- Closes the structure at the back of a four-locker cabinet, and holds a removable weatherproof panel.
- Fits between end walls 676 apart; height from the floor's underside to the ceiling's 584.
- Behind it, a shelf at mid height and an upright divider in the middle end on it and are welded to it. The divider ends in a flange that lies flat on the frame and reaches 17 to one side of the middle.
- The panel stands 4 off its outer face, on M4 standoffs that need holes of 7.1. A foam tape 10 wide runs round, 2 from the edge, and the screws, which have bonded seal washers under their heads, must lie inside it.
- For service, lids 248 high are drawn out edge first through the back of the lockers.
- Rain on the outside; 30 robots a year.

A flat plate does all of this: 2 mm 5052, laser cut to 676 x 584, with four windows that leave a rim and a cross. It is welded to the aluminium cabinet and coated with it. The cross, 24 wide, covers the shelf's end and gives the welds of shelf and divider a footing. The divider's flange reaches 5 past the upright bar, and can be welded along the bar's edge.

The rim is 28 wide. From the edge inward it holds the tape, from 2 to 12, then the standoffs on a line at 20, with 4.5 of metal left inside their holes. Sixteen standoffs, 159 apart along and 136 up, press the tape evenly; inside the tape, their holes let no rain in, and the seal washers shut the screws' holes in the panel.

That leaves windows of 298 x 252 with corners of 6; the divider's flange narrows two of them to 293. A lid 248 high passes with 2 above and below, so the level bars could hardly be wider.

The part in build123d (millimetres):

```python
"""Back frame."""

from build123d import *

STANDOFF_HOLE = {3: 4.2, 4: 7.1}
CAB_L = 680
CAB_Z = 271
CEILING_Z = 855
THICK = 2
INSIDE = CAB_L / 2 - THICK
WALL_H = CEILING_Z - CAB_Z
BACK_RAIL = 28
BACK_BAR = 24
BACK_SCREWS = [(j * (INSIDE - 20) / 2, k * (WALL_H / 2 - 20) / 2) for j in range(-2, 3) for k in range(-2, 3) if 2 in (abs(j), abs(k))]
CUT = Mode.SUBTRACT

width, height = INSIDE - BACK_RAIL - BACK_BAR / 2, WALL_H / 2 - BACK_RAIL - BACK_BAR / 2
with BuildPart() as frame:
    with BuildSketch():
        Rectangle(2 * INSIDE, WALL_H)
        with GridLocations(width + BACK_BAR, height + BACK_BAR, 2, 2):
            RectangleRounded(width, height, 6, mode=CUT)
        with Locations(BACK_SCREWS):
            Circle(STANDOFF_HOLE[4] / 2, mode=CUT)
    extrude(amount=THICK)

result = frame.part
```
